Under each of two raised beads in a register's walk-on face, something must carry a person's foot across the box to its side walls. Measure depths from the face's flat top.

- Load: 900 N spread over 90 mm across the box, in the worst case all on one piece.
- Bead: hollow below, 2.8 mm inside radius about a line at depth 2.5, straight for 81.8 mm.
- Side walls: inner faces 92.2 mm apart, 0.6 mm thick. Each has two slots, 1.6 mm wide and 3.6 mm high, at depths 7 and 13. Outside the walls there is 1.7 mm of room.
- The walls' top flanges must seat on the face's underside, at depth 1.2, before welding.
- Damper blades swing up to depth 17.
- Air must pass on both sides. Damp air.
- Quantity: 400,000 a year.

A thin bar on edge carries the foot and blocks little air. I blank it from 1.5 mm DC01, tumble it and prime it with the frame.

Its lower edge is at depth 16, which leaves 1 mm over the blades. With the crown it is 16.1 mm deep, so 900 N over 90 mm gives 10.6 N·m over 65 mm³, or 164 MPa. DC01 is sure of a yield of only 140 MPa, so in the softest steel the bar's upper and lower edges yield a little. The whole section yields only at 140 MPa times 97 mm³, or 13.6 N·m, so the bar still carries the foot, and keeps a set of less than 0.01 mm.

The crown is 80 mm long and rises into the bead, 0.1 mm short of touching. If it stood higher, it would hold the face off the flanges during welding. One stroke cuts crown and tenons together, so that height does not depend on locating the part twice.

Two tenons at each end, 3.5 mm high, fill the slots and stand 0.9 mm through the walls. They locate the bar without a weld of its own.

The part in CadQuery (millimetres):

```python
"""Bearer. A flat bar on edge, with two tenons at each end. Drawn lying flat: y = 0 is the face's flat top, and depths run towards -y"""

from math import sqrt
import cadquery as cq

FACE_T = 1.2
BEAD_H = 1.5
BEAD_R = 4
BOX_W = 93.4
SIDE_T = 0.6
SEAT_GAP = 0.2  # helps to keep the bar's shoulders clear of the face and the flanges' bends
FIT = 0.1  # gap under the bead, and the bar's play between the walls
BEARER_T, BEARER_DEPTH, CROWN_L = 1.5, 16, 80
TENON_DEPTHS, TENON_W, TENON_L = (7, 13), 3.5, 1.5
END_TOP = FACE_T + SEAT_GAP
WALL_Y = BOX_W / 2 - SIDE_T
CROWN_TOP = BEAD_H - BEAD_R + sqrt((BEAD_R - FACE_T) ** 2 - (BEARER_T / 2) ** 2) - FIT  # a bearer reaches up into its bead


def rounded_bar(length, width, y):
    return (
        cq.Workplane("XY")
        .center(0, y)
        .rect(length, width)
        .extrude(BEARER_T)
        .edges("|Z")
        .fillet(BEARER_T / 2)
    )


bearer = cq.Workplane("XY")
for length, top in ((CROWN_L, CROWN_TOP), (2 * WALL_Y - FIT, -END_TOP - FACE_T)):
    bearer = bearer.add(rounded_bar(length, top + BEARER_DEPTH, (top - BEARER_DEPTH) / 2))
for depth in TENON_DEPTHS:
    bearer = bearer.add(rounded_bar(2 * (WALL_Y + TENON_L), TENON_W, -depth))

result = bearer.combine()
```
